- Closes the top of an upright post on which a slider runs, and anchors the sheath of the push-pull cable that moves the slider.
- Datum: the post's axis and the shoulder at its top.
- Post: 11 across. Above the shoulder stands a D-shaped spigot, 8.06 across, 9 long, with its flat 2.98 from the axis.
- Cable: 1.6 across, parallel to the post, 7.6 from its axis on the flat's side.
- Sheath: PTFE, 3.2 outside, bore 2, arriving from above.
- The sheath pulls with up to 4.7 N and must not slip; the user may need to take it out again.
- The slider stops 2 below the shoulder and may touch the cap.
- Salty, mildly acid drips; no lubricant.
- 300 a year.

PTFE can't be glued reliably, so the sheath is held by a thread. An M3.5 hole, 7 mm deep, has crests at 2.9 mm, which sink 0.15 mm into the 3.2 mm sheath. It screws in and out by hand and should hold about 35 N, to be tested, against the 4.7 N pull. Below it, a 1.8 mm hole guides the cable.

The cap is acetal, turned to 17 mm from 18 mm rod, 13 mm high. Acetal stands the drips, and the slider can touch it without marking. The rod's axis lies 2 mm off the post's, towards the cable, which leaves 1.15 mm of wall outside the thread without a larger cap.

The socket is a milled 8 mm D, 9.5 mm deep, so the spigot presses in by 0.06 mm and the shoulder seats first. Its flat clocks the cable hole. Two small drilled reliefs clear the corners of the D.

The part in CadQuery (millimetres):

```python
"""Post cap."""

import math

import cadquery as cq

PITCH = {3: 0.5, 3.5: 0.6, 4: 0.7, 5: 0.8}
POST_TOP_L = 9
TONGUE_D, TONGUE_FLAT = 8, 3  # the D at the post's top clocks the cap
TONGUE_RELIEFS, TONGUE_RELIEF_D = [(x, 2.3) for x in (-2.5, 2.5)], 2.5  # for the corners of the D
CAP_D = 17
CAP_H = 13
CAP_Y = 2
CABLE_Y = 7.6
CABLE_HOLE = 1.8
SHEATH_M, SHEATH_SEAT = 3.5, 7  # the PTFE sheath, of bore 2, is screwed into a tapped seat at each end, whose crests sink 0.15 into it and hold about 35 N


def tapped(m, depth):
    """Blind threads; the tap drill goes three pitches further."""
    thread = cq.Workplane("XY").circle(m / 2).extrude(-depth)
    drill = cq.Workplane("XY").circle((m - PITCH[m]) / 2).extrude(-(depth + 3 * PITCH[m]))
    return thread.union(drill)


def tongue_socket(depth):
    """The socket for a D of the post."""
    x = math.sqrt((TONGUE_D / 2) ** 2 - TONGUE_FLAT**2)
    bore = (
        cq.Workplane("XY")
        .moveTo(-x, TONGUE_FLAT)
        .lineTo(x, TONGUE_FLAT)
        .threePointArc((0, -TONGUE_D / 2), (-x, TONGUE_FLAT))
        .close()
        .extrude(depth)
    )
    reliefs = (
        cq.Workplane("XY")
        .pushPoints(TONGUE_RELIEFS)
        .circle(TONGUE_RELIEF_D / 2)
        .extrude(depth)
    )
    return bore.union(reliefs)


cable_hole = cq.Workplane("XY").center(0, CABLE_Y).circle(CABLE_HOLE / 2).extrude(CAP_H)

cap = (
    cq.Workplane("XY")
    .center(0, CAP_Y)
    .circle(CAP_D / 2)
    .extrude(CAP_H)
    .cut(tongue_socket(POST_TOP_L + 0.5))
    .cut(cable_hole)
    .cut(tapped(SHEATH_M, SHEATH_SEAT).translate((0, CABLE_Y, CAP_H)))
)

result = cap
```
